A DC tachometer has two small arc magnets round its armature. Design the part that carries them and closes their magnetic circuit, 0.1 mWb a pole.

Take its front end as datum. The aluminium housing has a bore of 45.05 mm and a seat 17 mm behind the datum. A 2 mm pin comes in through the housing's wall at 220 degrees, 15.05 mm behind the datum, and reaches in to a radius of 20.8 mm. The part must fit at that one angle only.

The magnets are 40.9 mm outside, 31 mm inside, 15 mm long and 130 degrees wide. They centre on 90 and 270 degrees, with their middles at 8.5 mm. The armature between them is 30 mm across. The air is dry, with some brush dust. We make 3,000 tachometers a year.

The housing is aluminium and carries no flux, so the ring has to be steel: mild steel, turned and zinc plated. Outside it is 45 mm, which leaves a film of glue in the housing, and the bore is 41 mm. Half the flux, 0.05 mWb, through a wall of 2 x 17 mm gives 1.5 T, which mild steel takes.

At the rear the bore narrows to 39.5 mm for the last millimetre. The magnets go in from the front and stand on that lip, so their middles come to 8.5 mm by themselves. Four radial holes of 1.5 mm at half length take roll pins, one beside each magnet edge, which fix the poles' angle.

A notch 2.1 mm wide and 3 mm deep is milled through the rear edge at 220 degrees. It slides over the housing's pin with 0.05 mm to spare on each side, and at any other angle the ring won't reach its seat.

The model, in build123d:

```python
"""Return ring."""

import math
from collections import namedtuple
from build123d import *

GLUE_GAP = 0.05
EDGE = 0.3
PIN_D = 1.5
PIN_L = 5
KEY_SLOT_W = 2.1
PIN_SINK = 0.2
RIB_ANGLE = 40
Arc = namedtuple("Arc", "bore d length angle")
AIR_GAP, MAGNET_PLAY = 0.5, 0.2
RING_D, RING_BORE, RING_L, RING_LIP_BORE = 45, 41, 17, 39.5  # the tachometer's return ring
RING_KEY_ANGLE = 180 + RIB_ANGLE
RING_NOTCH = 3
Core = namedtuple("Core", "d slots tooth root shoulder neck opening sheets z skew head hub")
TACH_CORE = Core(30, 11, 1.6, 9, 13.3, 14.1, 1.4, 20, 101, 0, 3.3, 5.5)
TACH_ARC = Arc(TACH_CORE.d + 2 * AIR_GAP, RING_BORE - 2 * GLUE_GAP, 15, 130)
UNDER = (Align.CENTER, Align.CENTER, Align.MAX)


def polar(r, degrees):
    return r * math.cos(math.radians(degrees)), r * math.sin(math.radians(degrees))


def section(points, rounds=()):
    """Half section of a round piece through (radius, z) points; rounds: (point's index, radius)."""
    with BuildSketch(Plane.XZ) as half:
        Polygon(*points, align=None)
        for k, radius in rounds:
            fillet(half.vertices().sort_by_distance((*points[k], 0))[0], radius)
    return half.sketch


def facing_in(r, angle, z):
    """A place on a round wall that looks toward the axis."""
    return Pos(*polar(r, angle), z) * Rot(0, 0, angle) * Rot(0, -90, 0)


def magnet_pins(arc, d, z):
    """The outer ends of four roll pins in a wall of diameter d, one beside each edge of the two magnets."""
    r = d / 2 - PIN_SINK
    angle = 90 - arc.angle / 2 - math.degrees((PIN_D / 2 + MAGNET_PLAY) / (r - PIN_L))
    return [facing_in(r, a, z) for a in (angle, 180 - angle, 180 + angle, -angle)]


def magnet_seat(bore, mouth, lip_bore, shoulder, end):
    """(radius, z) along a bore from its mouth, over the magnets' shoulder, to its other end."""
    r, lip, edge = bore / 2, lip_bore / 2, math.copysign(EDGE, end - mouth)
    return [(r + EDGE, mouth), (r, mouth + edge), (r, shoulder), (lip, shoulder), (lip, end - edge), (lip + EDGE, end)]


def field_section(d, seat):
    r, mouth, end = d / 2, seat[0][1], seat[-1][1]
    edge = math.copysign(EDGE, end - mouth)
    return section(seat + [(r - EDGE, end), (r, end - edge), (r, mouth + edge), (r - EDGE, mouth)])


RING_INSIDE = magnet_seat(RING_BORE, 0, RING_LIP_BORE, (RING_L + TACH_ARC.length) / 2, RING_L)
RING_PINS = magnet_pins(TACH_ARC, RING_D, RING_L / 2)

with BuildPart() as ring:
    revolve(field_section(RING_D, RING_INSIDE), Axis.Z)
    with Locations(*RING_PINS):
        Cylinder(PIN_D / 2, 2 * PIN_L, mode=Mode.SUBTRACT)
    with Locations((0, 0, RING_L)), PolarLocations(RING_BORE / 2, 1, start_angle=RING_KEY_ANGLE):
        Box(RING_D / 4, KEY_SLOT_W, RING_NOTCH, align=UNDER, mode=Mode.SUBTRACT)

result = ring.part
```
